This piece hangs a camera on the hub that tilts it. Measure from the hub's face, sideways, and from the tilt axis. The hub's face is 17 mm across and takes two M2.5 cap screws, 4 mm above and below the axis, with heads 2.5 mm high. The camera's case is 50 mm wide and 60 mm high, with its middle 30 mm from the hub's face and level with the axis; its underside takes two M3 screws on that middle line, 12 and 30 mm ahead of the axis. Camera and case weigh 0.35 kg and may see 10 g when the robot tumbles. Plan for 100 a year, outdoors.

An L of sheet does this with one bend: a wall on the hub and a shelf under the case. I take 2 mm 5052, cut by laser and anodised. The wall then leaves 3 mm to the case, which clears the hub's screw heads by 0.5 mm.

At 10 g the camera pulls with 34 N, 30 mm out, so about 1 N m bends the wall. It is 48 mm long, but it starts 6 mm behind the axis, so the hub holds only 6 + 8.5 = 14.5 mm of it; less one screw hole of 2.9 mm, the section modulus there is 11.6 x 2² / 6 = 7.7 mm³, and the stress about 130 MPa. That is still below the sheet's yield, which is 193 MPa in temper H32.

The shelf reaches 45 mm from the hub's face, 15 mm past the camera's middle, so both M3 screws have metal round them. The inside bend radius is 2 mm.

The model, in build123d:

```python
"""Tilt cradle. x = 0 is the tilt hub's face, z looks ahead from the tilt axis."""

import math
from build123d import *

CLEAR = {2: 2.4, 2.5: 2.9, 3: 3.4, 4: 4.5, 5: 5.5, 6: 6.6, 8: 9}  # ISO 273, medium
HORN_PITCH = 8
HORN_HOLES = [(s * HORN_PITCH / 2, 0) for s in (-1, 1)]
CRADLE_T, CRADLE_GAP, CRADLE_TOP, CRADLE_SHELF, CRADLE_ENDS = 2, 3, 10, 15, (-6, 42)
ZOOM_W = 50
ZOOM_H = 60
ZOOM_SCREWS = (12, 30)
CUT = Mode.SUBTRACT


def face_of(edges):
    face = Face(Wire(edges))
    return face if face.normal_at().Z > 0 else -face


def outline(*corners, bevel=False):
    """A closed sketch through corners (x, y) or (x, y, radius); with bevel the third size is a chamfer."""
    points, bends = [Vector(c[:2]) for c in corners], []
    for k, corner in enumerate(corners):
        here, size = points[k], corner[2] if len(corner) > 2 else 0
        back, on = (points[k - 1] - here).normalized(), (points[(k + 1) % len(points)] - here).normalized()
        half = math.radians(back.get_angle(on)) / 2
        run = size if bevel else size / math.tan(half)
        crown = here + (back + on).normalized() * (size / math.sin(half) - size) if size and not bevel else None
        bends.append((here + back * run, crown, here + on * run))
    edges = []
    for (start, crown, end), following in zip(bends, bends[1:] + bends[:1]):
        if (end - start).length > 1e-6:
            edges.append(Edge.make_line(start, end) if crown is None else Edge.make_three_point_arc(start, crown, end))
        if (following[0] - end).length > 1e-6:
            edges.append(Edge.make_line(end, following[0]))
    return face_of(edges)


def half_section(*corners):
    """Half the section of a turned piece, through corners (diameter, z) or (diameter, z, chamfer)."""
    return Plane.XZ * outline(*[(c[0] / 2, *c[1:]) for c in corners], bevel=True)


def slab(sketch, z0, z1, mode=Mode.ADD):
    extrude(Pos(0, 0, z0) * sketch, z1 - z0, dir=(0, 0, 1), mode=mode)


def on_face(face, level, spots=((0, 0),)):
    """Places on the face that looks along "+x" ... "-z" and lies at level, z outward; spots give the other two coordinates in the order x, y, z."""
    axis = "xyz".index(face[1])
    normal = [(1 if face[0] == "+" else -1) * (k == axis) for k in range(3)]
    return [Plane((*spot[:axis], level, *spot[axis:]), (0, 1, 0) if axis == 0 else (1, 0, 0), normal).location for spot in spots]


def bore(places, *steps):
    """A stepped hole at each place, through (diameter, depth) from the mouth down."""
    tool = Solid.revolve(half_section((0, 0), *[(d, -depth) for d, depth in steps], (0, -steps[-1][1])), 360, Axis.Z)
    with Locations(*places):
        add(tool, mode=CUT)


def drilled(places, d, depth):
    bore(places, (d, 0), (d, depth))


def clearance(places, size, depth):
    drilled(places, CLEAR[size], depth)


ZOOM_X = CRADLE_T + CRADLE_GAP + ZOOM_W / 2  # the camera's middle, from the tilt hub's face

t, low, end = CRADLE_T, -ZOOM_H / 2, ZOOM_X + CRADLE_SHELF
with BuildPart() as cradle:
    slab(outline((0, CRADLE_TOP), (0, low - t, 2 * t), (end, low - t), (end, low), (t, low, t), (t, CRADLE_TOP)), *CRADLE_ENDS)
    clearance(on_face("+x", t, HORN_HOLES), 2.5, t)
    clearance(on_face("+y", low, [(ZOOM_X, z) for z in ZOOM_SCREWS]), 3, t)

result = cradle.part
```
